A motor inverter's power module gives off 12 W and needs cooling; 3,000 inverters are built a year. The datum is the centre of the module's back, which is 44.4 mm wide and 22 mm high, with two M3 screws at x ±19 coming from the module's side. Four spacers on the circuit board end in the plane of that back, at x ±37 and y ±20, and long M3 screws through them must also hold the cooler. A 92 mm fan lies across the top, its frame 34.5 mm above the centre, and blows down along y. About 90 mm is free in front of the module. The room may reach 40 °C.

Air comes along one direction, so straight fins along it are enough, and a sawn length of extruded 6063-T6 gives them. The piece is 50 mm long, which leaves 9.5 mm below the fan for the air to spread.

The base is 65 mm wide and 8 mm thick, wider than the module, to spread its heat. Eight fins, 2 mm thick at the tip and 28 mm high, stand at 9 mm pitch. The open gaps suit the extrusion die. Fins and base offer about 0.024 m²; at an assumed 25 W/m²K, 12 W warms them by 20 K, still to be tested.

Two M3 threads go through the base between fins. Ears 9 mm wide and 4 mm thick on both sides rest on the spacers, with 3.4 mm holes placed so that a screw head clears the outer fin.

The part in build123d (millimetres):

```python
"""Heat sink."""

import math
from typing import NamedTuple
from build123d import *

X, Y, Z = Vector(1, 0, 0), Vector(0, 1, 0), Vector(0, 0, 1)
CUT = Mode.SUBTRACT


class Holes(NamedTuple):
    """Like holes: their mouths, way in, size and depth. With a pitch they are tapped."""
    at: list
    along: Vector
    d: float
    depth: float
    pitch: float = 0
    through: bool = False
    lead: float = 0  # how far before its mouth a slanted hole begins
    point: float = 0  # the drill's point, in a plain blind hole


def slope(angle):
    return math.tan(math.radians(angle))


def square(pitch, u=0, v=0):
    return [(u + i * pitch / 2, v + j * pitch / 2) for i, j in ((-1, -1), (1, -1), (1, 1), (-1, 1))]


MODULE_PITCH = 38
SINK_W, SINK_L, SINK_H, SINK_BASE, SINK_FINS, SINK_FIN_T = 65, 50, 36, 8, 8, 2
SINK_EAR = 9
SINK_EAR_T = 4
SINK_HOLES = Holes([(s * MODULE_PITCH / 2, 0, 0) for s in (-1, 1)], Z, 3, SINK_BASE, 0.5, True)
POST_HOLES = Holes([(i * (SINK_W + SINK_EAR) / 2, j * (SINK_L / 2 - 5), SINK_EAR_T) for i, j in square(2)], -Z, 3.4, SINK_EAR_T, 0, True)


def on(point, way):
    """The place whose z axis points along way."""
    return Plane(point, x_dir=Y if abs(Vector(way).X) > 0.01 else X, z_dir=way).location


def turned(profile):
    with BuildPart() as part:
        with BuildSketch(Plane.XZ):
            Polygon(*profile, align=None)
        revolve(axis=Axis.Z)
    return part.part


def drill(*groups):
    """The drill goes three pitches past a blind thread."""
    for h in groups:
        r, core, end = h.d / 2, (h.d - h.pitch) / 2, h.depth + 3 * h.pitch
        tip = [(core, h.depth), (core, end), (0, end + core * slope(20))] if h.pitch and not h.through else [(0, h.depth + h.point)]
        tool = turned([(0, -h.lead), (r, -h.lead), (r, h.depth), *tip])
        with Locations(*[on(p, h.along) for p in h.at]):
            add(tool, mode=CUT)


def sink_outline():
    pitch, points = (SINK_W - SINK_FIN_T) / (SINK_FINS - 1), []
    for x in (k * pitch - SINK_W / 2 for k in range(SINK_FINS)):
        points += [(x - 0.5, SINK_BASE), (x, SINK_H), (x + SINK_FIN_T, SINK_H), (x + SINK_FIN_T + 0.5, SINK_BASE)]
    ear = [(SINK_W / 2, SINK_EAR_T), (SINK_W / 2 + SINK_EAR, SINK_EAR_T), (SINK_W / 2 + SINK_EAR, 0)]
    return [*((-x, z) for x, z in reversed(ear)), *points[1:-1], *ear]


with BuildPart() as part:
    with BuildSketch(Plane.XZ):
        Polygon(*sink_outline(), align=None)
    extrude(amount=SINK_L / 2, both=True)
    drill(SINK_HOLES, POST_HOLES)

result = part.part
```
